Water fittings hang above the motor of a vacuum pump. A roof has to keep their drips off the motor. It consists of two equal pieces, one turned half round about the upright axis; this is one of them.

Datum: the cabinet's floor, on the pump's centre plane, under the middle of the roof.
- The two pieces meet on the centre plane, right under the fittings, and are welded together there.
- Each is fixed to a drip tray, whose sides are 20 mm high and have their outer faces 115 mm from the centre plane.
- The tray holds the leak sensor for these fittings, so their water has to end in it.
- Drips fall up to 100 mm to either side of the datum along the pump.
- The pump is 175 mm wide, and on one side its nitrogen port reaches 97 mm from the centre plane. For service it is raised 20 mm, its lifting eye then reaching 328 mm, and drawn out endways under the roof.
- The motor is cooled by air from the sides: leave at least half of each side open.
- 40 pieces a year.

The pump has to slide out beneath, so its raised eye sets the height. I put the roof's top at 350 mm; its underside at 348.5 mm clears the eye by 20 mm. Along the pump the roof is 290 mm long, 45 mm more at each end than the drips need.

Why two pieces? A single hood would have legs of about 348 mm on a roof only 213 mm wide. At the second bend the first leg would swing into the press tool. Split on the centre plane, each half is one leg, half a roof and a single bend, and one flat pattern serves for both. The weld between the halves must run unbroken along all 290 mm, as a gap there would drip on the motor.

The leg has a window of 230 × 270 mm, about 60% of its area, for the cooling air. That leaves 30 mm uprights and a closed strip at the foot, 28.5 mm high.

The legs stand inside the tray, because water runs down them. Lapped over the tray's sides, they would have their outer faces 116.5 mm from the centre plane, 1.5 mm outside it, and a leak could run onto the cabinet's floor and leave the sensor dry. Here the outer faces are at 106.5 mm. That leaves a gap of 7 mm to the tray's side, where the water lands and flows on round the leg's ends to the sensor. Each leg reaches down to the tray's floor, 1.5 mm above the datum, and is welded to it along the inner face, where a torch has room. The roof is 213 mm wide, and the pump still has 17.5 mm on each side, its nitrogen port 8 mm.

1.5 mm 304 is stiff enough for a roof that carries only its own weight, and it does not rust under drips.

CAD program (build123d, mm):

```python
"""Pump hood. One of two halves that keep water from the fittings above off the motor; its leg stands in the drip tray, and is open to the cooling air."""

from build123d import *

TRAY = (560, 230, 20)
TRAY_T = 1.5
PUMP_HOOD_L = 290
PUMP_HOOD_H = 350
PUMP_HOOD_GAP = 7  # from the leg to the tray's side: the roof's water falls in here
CUT = Mode.SUBTRACT


def block(x, y, z, mode=Mode.ADD, r=0, along=Axis.Z):
    """A box between limits (one number: that size, centred), with the edges along one axis rounded."""
    (x0, x1), (y0, y1), (z0, z1) = [sorted(v) if isinstance(v, (tuple, list)) else (-v / 2, v / 2) for v in (x, y, z)]
    box = Solid.make_box(x1 - x0, y1 - y0, z1 - z0, Plane((x0, y0, z0)))
    add(box.fillet(r, box.edges().filter_by(along)) if r else box, mode=mode)


def folded(middle, t, width, plane):
    """Sheet of thickness t along a middle line, bent with an inside radius of t; width is centred on the plane."""
    with BuildSketch(plane) as section:
        with BuildLine():
            FilletPolyline(*middle, radius=1.5 * t)
        trace(line_width=t)
    extrude(section.sketch, width / 2, dir=plane.z_dir, both=True)


t = TRAY_T
side, top = TRAY[1] / 2 - PUMP_HOOD_GAP - 1.5 * t, PUMP_HOOD_H - t / 2
with BuildPart() as hood:
    folded([(-side, t), (-side, top), (0, top)], t, PUMP_HOOD_L, Plane.YZ)  # from the tray's floor up
    block(PUMP_HOOD_L - 60, 2 * TRAY[1], (30, PUMP_HOOD_H - 50), CUT, r=15, along=Axis.Y)

result = hood.part
```
